This part carries the polyurethane tread of a drive wheel on a warehouse robot and joins it to the hub; 2,000 are needed a year. Measured outward from the hub's flange face, the finished wheel is 180 mm in diameter and its tread runs from -32 to +10 mm; the hub offers a 129.8 mm spigot 9 mm high, a flange 149.5 mm across that reaches 11 mm back, and twelve M4 threads on a 142 mm circle, while a 134.5 x 2 mm cover disc lies on the spigot's end and a reducer 118 mm across stands inside the wheel behind the flange. Each wheel bears about 1.4 kN and up to 90 N·m, on dusty concrete with 4 mm sills.

The tread must not creep round under 90 N·m, and the ring must fit over both hub and reducer. I choose cast iron, sand-cast as a plain ring and turned all over, which is cheap and stiff under the tread.

A 130 bore centres it on the spigot, and a 150 bore clears the flange and the reducer. The tread's bed is 166 across and 34 wide, with a step down to 158 at each edge, so the polyurethane wraps 4 mm round both sides.

Twelve notches across the bed lock the tread: 90 / 0.081 / 12 = 93 N each. They lie midway between the screws and leave 4.5 mm of wall. The screw heads sink into 8 mm counterbores, and a 2 mm recess takes the cover disc flush.

CAD program (OpenSCAD, mm):

```openscad
// Wheel rim. z points outward, and the hub's flange face lies at z = 8.

$fn = 96;
eps = 0.01;

function ring(radius, count, start = 0) =
    [for (k = [0 : count - 1]) radius * [cos(start + 360 * k / count), sin(start + 360 * k / count)]];

WHEEL_D = 180;
TYRE_SPAN = [-24, 18];
TYRE_CROWN = 7;
TYRE_LIP = 4;
TYRE_KEYS = ring(84.5, 12, 15);  // notches across the rim, which the tyre fills
TYRE_KEY_D = 10;
RIM_D = 158;
RIM_FACE = 19;
RIM_BOLTS = ring(142 / 2, 12);
RIM_CBORE = [8, 4.5];  // diameter, depth
DISC_D = 134.5;
DISC_T = 2;
HUB_D = 150;
HUB_FLANGE = 8;
HUB_SPIGOT = 130;
CLEAR_M4 = 4.5;  // ISO 273
LEAD = 0.5;

// Half a section through the rim: radius and height.
module rim_profile() {
    edge = RIM_D / 2;
    bed = WHEEL_D / 2 - TYRE_CROWN;
    back = TYRE_SPAN[0];
    front = TYRE_SPAN[1];
    seat = DISC_D / 2 + 0.25;

    polygon([
        [seat, RIM_FACE],
        [edge - LEAD, RIM_FACE],
        [edge, RIM_FACE - LEAD],
        [edge, front - TYRE_LIP],
        [bed, front - TYRE_LIP],
        [bed, back + TYRE_LIP],
        [edge, back + TYRE_LIP],
        [edge, back],
        [HUB_D / 2 + LEAD, back],
        [HUB_D / 2, back + LEAD],
        [HUB_D / 2, HUB_FLANGE],
        [HUB_SPIGOT / 2 + LEAD, HUB_FLANGE],
        [HUB_SPIGOT / 2, HUB_FLANGE + LEAD],
        [HUB_SPIGOT / 2, RIM_FACE - DISC_T],
        [seat, RIM_FACE - DISC_T]
    ]);
}

module tyre_key() {
    translate([0, 0, TYRE_SPAN[0]])
        cylinder(d = TYRE_KEY_D, h = TYRE_SPAN[1] - TYRE_SPAN[0]);
}

module bolt_hole() {
    translate([0, 0, HUB_FLANGE - eps])
        cylinder(d = CLEAR_M4, h = RIM_FACE - HUB_FLANGE + 2 * eps);
    translate([0, 0, RIM_FACE - RIM_CBORE[1]])
        cylinder(d = RIM_CBORE[0], h = RIM_CBORE[1] + eps);
}

difference() {
    rotate_extrude($fn = 360) rim_profile();
    for (p = TYRE_KEYS) translate(p) tyre_key();
    for (p = RIM_BOLTS) translate(p) bolt_hole();
}
```
